This is the front window of a toy quadcopter's nose. It hides the camera's body, holds the camera square and leaves its lens a clear view. One per aircraft, 200,000 a year.

All heights are from the rear face of the nose ring, forward positive. The ring has a recess from 0 to 1.0 mm, 18.2 across with two flats 16.6 apart, left and right. In front of it the bore is 16.4 mm up to 1.9, and the ring's rim ends at 3.3. The window goes in from behind and must not stand beyond the rim.

The camera also comes from behind, on the same axis. Its body is 8 x 8 mm from -4.6 to -2.2, then a 7 mm barrel runs to 0 and a 4 mm nose to 1.6. It weighs 0.5 g. Its ribbon leaves upward from the top side of the body, at -4.45, so keep that end open. Expect knocks from furniture.

The window takes knocks and is seen from close by, so it is moulded in dark polycarbonate in a polished cavity. The dark tint hides the camera's body.

A flange 17.8 mm across and 1 mm thick fills the ring's recess. Flats 16.4 apart clock it, which sets the picture level. It is glued there, and the tool is parted and gated at this flange, where the ring's lip covers the scar. The visible disc is 16.2 mm across and gently domed, from 1.8 mm high at its edge to 2.2 in the middle, so it stays 1.1 below the ring's rim.

Behind it stands a square pocket, 8.2 mm inside at its floor, and 0.12 to 0.14 clear of the camera's body on each side where it guides that. It ends at -3.8, so it takes in 1.6 mm of the camera's body and leaves 0.8 standing out for the ribbon. The last 0.3 of the pocket is a lead-in, and the other 1.3 guides the body. The camera is glued in, as nothing else keeps it from sliding back. Polycarbonate shrinks onto the pocket's core, and inner walls without draft would grip it over their whole 3.8 mm. They need about 0.5 degrees a side and have 0.6, like the outer walls: 8.2 at the floor, 8.28 at the mouth. The hole for the lens is 4.2 mm, and flares at 90 degrees to 5.2 at the front to open the view.

CAD program (build123d, mm):

```python
"""Lens face."""

from functools import cache
from build123d import *

DRAFT = 0.6
PLAY = 0.1  # on each side of a moulded slip fit
NOSE_R = 10.9
FACE_R = 8.1
FACE_Z = 2
FACE_FLANGE_R, FACE_FLANGE_T = 8.9, 1
TAB_X = 8.3
APERTURE_D = 5.2
CAMERA_W, CAMERA_BASE, CAMERA_BARREL, CAMERA_NOSE_D = 8, 2.4, 2.2, 4


@cache
def make_lens_face():
    with BuildPart() as face:
        with BuildSketch():
            Circle(FACE_FLANGE_R)
            Rectangle(2 * (TAB_X - PLAY), 2 * NOSE_R, mode=Mode.INTERSECT)
        extrude(amount=FACE_FLANGE_T)
        with BuildSketch(Plane.XZ):  # gently domed
            with BuildLine():
                Polyline((FACE_R, FACE_Z - 0.2), (FACE_R, 0), (0, 0), (0, FACE_Z + 0.2))
                TangentArc((0, FACE_Z + 0.2), (FACE_R, FACE_Z - 0.2), tangent=(1, 0))
            make_face()
        revolve(axis=Axis.Z)
        with BuildSketch():  # the camera's pocket
            RectangleRounded(CAMERA_W + 2.5, CAMERA_W + 2.5, 1.3)
        extrude(amount=-CAMERA_BARREL - CAMERA_BASE + 0.8, taper=DRAFT)
        with BuildSketch():
            Rectangle(CAMERA_W + 2 * PLAY, CAMERA_W + 2 * PLAY)
        extrude(amount=-CAMERA_BARREL - CAMERA_BASE, taper=-DRAFT, mode=Mode.SUBTRACT)  # widens toward its mouth, to leave the core
        chamfer(face.faces().sort_by(Axis.Z)[0].inner_wires()[0].edges(), 0.3)
        with Locations((0, 0, FACE_Z + 0.2)):
            CounterSinkHole(CAMERA_NOSE_D / 2 + PLAY, APERTURE_D / 2 + 0.05, counter_sink_angle=90)
    return face.part


result = make_lens_face()
```
